- 25 a year, for a drone with eight arms at 45° steps from 0°. Datum: plate centre.
- The plate lies on the arms' clamps, closes them and shares the arms' bending with a lower plate. Each arm lifts up to 25 N at radius 525 mm.
- Clamps at radius 59 and 104 mm, 8 mm long and 33 mm wide, each with two M3 bolts 26 mm apart across the arm.
- On each arm's line at radius 59 mm, a screw head 5.7 mm across stands up from the clamp and must stay reachable.
- The arms' inner ends are at radius 52 mm. Leads rise through the middle and need at least 90 mm clear.
- Four M3 posts for a deck stand on top at radius 96 mm, at 67.5° and every 90° on.
- Landing-gear screws in the lower plate, at x ±26.5 and ±39.5, y ±62 mm, are tightened from above with a slim key.
- Outdoors, dry; keep it light.

The plate works as the top flange of a sandwich, so its metal belongs in a ring over the clamps. I cut it from 2 mm 6061 sheet by laser, as it has only holes and an outline, then deburr and anodise it.

The disc is 230 mm across, which covers the clamps' corners at 109 mm radius. The middle is open to 102 mm, almost out to the arms' ends, so leads pass freely and no idle metal is carried.

A 6.5 mm hole goes round each 5.7 mm screw head: the plate lies flat on the clamp and the screw can be reached. Four slots, 20 x 7 mm, let a key down to the landing-gear screws, two to a slot; each slot runs into a window.

Eight 22 mm windows between the arms save mass. They are at radius 77 mm; at 86 mm they would cut into the deck-post holes, which start at 94.3 mm.

CAD program (FreeCAD, mm):

```python
"""Upper plate."""

import math
import FreeCAD as App
import Part
from FreeCAD import Vector

ARMS = 8
MOTOR_R = 525
ARM_PITCH = 360 / ARMS
CLAMP_BOLTS = 26
ROOT_CLAMPS = (59, 104)
TIP_CLAMP_PITCH = 49
TIP_CLAMPS = (MOTOR_R - TIP_CLAMP_PITCH / 2, MOTOR_R + TIP_CLAMP_PITCH / 2)
KEYS_AT = (ROOT_CLAMPS[0], TIP_CLAMPS[1])
KEY_HEAD_HOLE = 6.5  # in the upper plate, round the head of each root's key screw
M3_CLEAR = 3.4
HUB_D, PLATE_T = 230, 2
UPPER_WINDOW_R = 77
WINDOW_D = 22
HUB_OPENING = 102
POST_R = 96
DECK_POST_ANGLE = 67.5
RAIL_X = 33
HANGER_Y = 62
HANGER_SCREWS = 13


def polar(radius, angle):
    return radius * math.cos(math.radians(angle)), radius * math.sin(math.radians(angle))


def clamp_bolts(stations):
    return [(r, side * CLAMP_BOLTS / 2) for r in stations for side in (-1, 1)]


ROOT_BOLTS = clamp_bolts(ROOT_CLAMPS)
HANGERS_AT = [(x, y) for x in (-RAIL_X, RAIL_X) for y in (-HANGER_Y, HANGER_Y)]
DECK_POSTS = [polar(POST_R, DECK_POST_ANGLE + 90 * k) for k in range(4)]


def cylinder(diameter, x=0, y=0):
    return Part.makeCylinder(diameter / 2, PLATE_T, Vector(x, y, 0))


def round_the_arms(shape, start=0):
    return [shape.rotated(Vector(0, 0, 0), Vector(0, 0, 1), start + k * ARM_PITCH) for k in range(ARMS)]


def slot(x, y, centres, width):
    a, r = centres / 2, width / 2
    lower_left, lower_right = Vector(x - a, y - r, 0), Vector(x + a, y - r, 0)
    upper_left, upper_right = Vector(x - a, y + r, 0), Vector(x + a, y + r, 0)
    outline = Part.Wire([
        Part.LineSegment(lower_left, lower_right).toShape(),
        Part.Arc(lower_right, Vector(x + a + r, y, 0), upper_right).toShape(),
        Part.LineSegment(upper_right, upper_left).toShape(),
        Part.Arc(upper_left, Vector(x - a - r, y, 0), lower_left).toShape(),
    ])
    return Part.Face(outline).extrude(Vector(0, 0, PLATE_T))


def centre_plate(window_r):
    """What both centre plates share: the disc, the clamp bolts and the windows between the arms."""
    holes = []
    for x, y in ROOT_BOLTS:
        holes += round_the_arms(cylinder(M3_CLEAR, x, y))
    # each window's seam faces the hub centre, where the hanger slots open into it
    holes += round_the_arms(cylinder(WINDOW_D, -window_r), ARM_PITCH / 2)
    return cylinder(HUB_D).cut(holes)


openings = [cylinder(HUB_OPENING)]
openings += [cylinder(M3_CLEAR, x, y) for x, y in DECK_POSTS]
openings += round_the_arms(cylinder(KEY_HEAD_HOLE, KEYS_AT[0]))
openings += [slot(x, y, HANGER_SCREWS, 7) for x, y in HANGERS_AT]  # the key's way to the hanger screws

plate = centre_plate(UPPER_WINDOW_R).cut(openings)

result = plate
Part.show(result)
```
